A thick welding hose comes up behind a robot's elbow and fans out into the wire feeder. It needs a guide that moves with the elbow. The datum is the rear edge of the feeder's deck, at its top face.

- Deck: 6 mm steel, with two M6 threads 20 mm ahead of the edge, 48 mm apart.
- The hose, 38 mm thick, passes upward 218 mm behind the edge. Its opening must be lined with rubber and leave at least 50 mm free.
- The opening's upper rim lies 11 mm below the deck's top.
- A motor cover lies beneath, from 38 to 166 mm behind the edge, up to 45 mm below the deck's top.
- Hose pull: up to 150 N, up or down.
- 200 a year.

This is a short cantilever, so a plain strip will do if it is thick enough. I laser-cut it from 6 mm S235, 84 mm wide. An upward pull is the worst: at the screws, where two holes weaken the strip, the stress is 150 × 238 / 425 = 84 MPa. The eye moves about 2 mm, which a hose doesn't mind.

Two shallow bends lower the rear part by 17 mm, to the level the hose needs. Its underside still clears the motor cover by 28 mm. Both bends have an inner radius of 8 mm.

The eye is a 60 mm hole, for a standard rubber grommet that leaves 54 mm free. The strip keeps 12 mm of steel on each side of it. That section is narrow, but the load acts right there and has almost no lever.

Two 6.6 mm holes take the M6 screws into the deck. The strip runs 18 mm past them.

CAD program (build123d, mm):

```python
"""Hose mast. x runs forward and y up; the datum, the rear edge of the deck at its top face, lies at x = 36, y = 317."""

from build123d import *

CLEAR = {3: 3.4, 4: 4.5, 5: 5.5, 6: 6.6, 8: 9, 10: 11, 12: 13.5, 20: 22, 25: 25.5}
BOX_Y = (332, 526)
DECK_T = 6
SHIM_T = 15
DECK_LEVEL = BOX_Y[0] - SHIM_T - DECK_T
MAST_PATH, MAST_W, MAST_T, MAST_EYE, EYE_BORE = [(-225, 300), (-70, 300), (-10, DECK_LEVEL + DECK_T), (74, DECK_LEVEL + DECK_T)], 84, 6, (-182, 0), 60
MAST_SCREWS = [(56, z) for z in (-24, 24)]
FROM_TOP = (Align.CENTER, Align.CENTER, Align.MAX)
WAYS = {sign + axis: Vector(*(s * (axis == a) for a in "XYZ")) for sign, s in (("+", 1), ("-", -1)) for axis in "XYZ"}


def point(way, level, spot):
    return Vector(*spot[:"XYZ".index(way[1])], level, *spot["XYZ".index(way[1]):])


def plane(way, level, spot=(0, 0)):
    return Plane(point(way, level, spot), x_dir=(0, 1, 0) if way[1] == "X" else (1, 0, 0), z_dir=WAYS[way])


def places(way, level, spots):
    return [plane(way, level, spot).location for spot in spots]


def bore(way, level, spots, d, depth):
    with Locations(*places(way, level, spots)):
        Cylinder(d / 2, depth, align=FROM_TOP, mode=Mode.SUBTRACT)


def folded(at, path, t, radius, span):
    """Sheet of thickness t along a centre line in the plane, bent at an inner radius, from span[0] to span[1] across."""
    with BuildPart() as piece:
        with BuildSketch(at.offset(span[0])):
            with BuildLine():
                FilletPolyline(*path, radius=radius + t / 2)
            trace(line_width=t)
        extrude(amount=span[1] - span[0], dir=at.z_dir)
    return piece.part


with BuildPart() as mast:
    add(folded(Plane.XY, [(x, y + MAST_T / 2) for x, y in MAST_PATH], MAST_T, MAST_T + 2, (-MAST_W / 2, MAST_W / 2)))
    bore("+Y", MAST_PATH[0][1] + MAST_T, [MAST_EYE], EYE_BORE, MAST_T)
    bore("+Y", MAST_PATH[-1][1] + MAST_T, MAST_SCREWS, CLEAR[6], MAST_T)

result = mast.part
```
